- A child's thumb moves this piece to set a toy's switch: off and three modes, 2 mm apart, 6 mm in all.
- Datum: middle of a slot in the housing, on the wall's outer face; depth counts inward; mm.
- Slot: 11.6 wide, 5.8 high, through a 1.8 wall.
- Switch: its face is at depth 6.8. Its lever, 2 × 2, moves ±3 along the slot and reaches 0.2 outside the wall's outer face. The switch has the detents and the end stops.
- Switch posts: 4.7 across, at ±15 along the slot.
- The slot must stay covered in every position, so that no crumbs or hair get in.
- Thumb force is about 2 N. Indoor use.
- It is put in from inside, before the switch.
- 150,000 a year.

The stops belong to the switch, so the knob must never meet the slot's ends. It is 5 mm wide, which leaves 0.3 mm at each end of the travel.

Behind the wall lies a blind, 18.2 × 7.8 × 1.2 mm. With the slider 3 mm off centre it still reaches 6.1 mm toward the far end of a slot that ends at 5.8, so the slot stays shut. On the other side it reaches 12.1 mm, just short of the switch's posts.

The lever ends outside the wall, so its socket, 2.16 mm square, runs on into the knob and leaves a 1.5 mm face. A square neck reaches back to 0.2 mm from the switch. Wall and switch hold the slider between them with 0.4 mm of play, and it needs no fastener.

ABS, moulded along the knob's axis: the cavity forms the knob, the core the blind and socket.

The part in CadQuery (millimetres):

```python
"""Mode slider, in the middle of its travel. x runs along the slot, y inward, z up; the brief's datum is at (0, NOTCH_Y, 0), 29.3 outward of the origin."""

import math
import cadquery as cq

WALL = 1.8
DRAFT = 0.7
GAP = 0.2
NOTCH_Y = -29.3
KNOB_W = 5
KNOB_H = 5.4
KNOB_Y = -32.4
SLIDER_TRAVEL = 6
SWITCH_Y = -22.5
SLIDER_SEAT_Y = NOTCH_Y + WALL + GAP
SLIDER_PLAY = 0.3


def tan(angle):
    return math.tan(math.radians(angle))


def at_y(y):
    return cq.Workplane("XZ", origin=(0, y, 0))


def rect(width, height, r):
    return cq.Sketch().rect(width, height).vertices().fillet(r)


def prism(start, end, width, height, r, draft):
    """The rounded rectangle swept from y = start to y = end, widening by the draft."""
    grow = abs(end - start) * tan(draft)
    first = rect(width, height, r)
    last = rect(width + 2 * grow, height + 2 * grow, r + grow)
    return (
        at_y(start)
        .placeSketch(first, last.moved(cq.Location((0, 0, start - end))))
        .loft(ruled=True)
    )


def slider_socket():
    start, end = KNOB_Y + 1.5, SWITCH_Y + 1
    side = 2.16 + 2 * (end - start) * tan(0.55)
    return (
        at_y(end)
        .rect(side, side)
        .workplane(offset=end - start)
        .rect(2.16, 2.16)
        .loft(ruled=True)
    )


seat, half = SLIDER_SEAT_Y, KNOB_W / 2 + SLIDER_TRAVEL + 2 * SLIDER_PLAY

knob = prism(seat, KNOB_Y, KNOB_W, KNOB_H, 0.9, -DRAFT).faces("<Y").edges().fillet(0.7)

# Blind behind the slot, and the socket for the switch's lever
blind = at_y(seat).rect(2 * half, 7.8).extrude(-1.2).edges("|Y").fillet(0.6)
stem = prism(SWITCH_Y - GAP, seat + 0.5, 4.4, 4.4, 0.5, 1)

result = knob.union(blind).union(stem).cut(slider_socket())
```
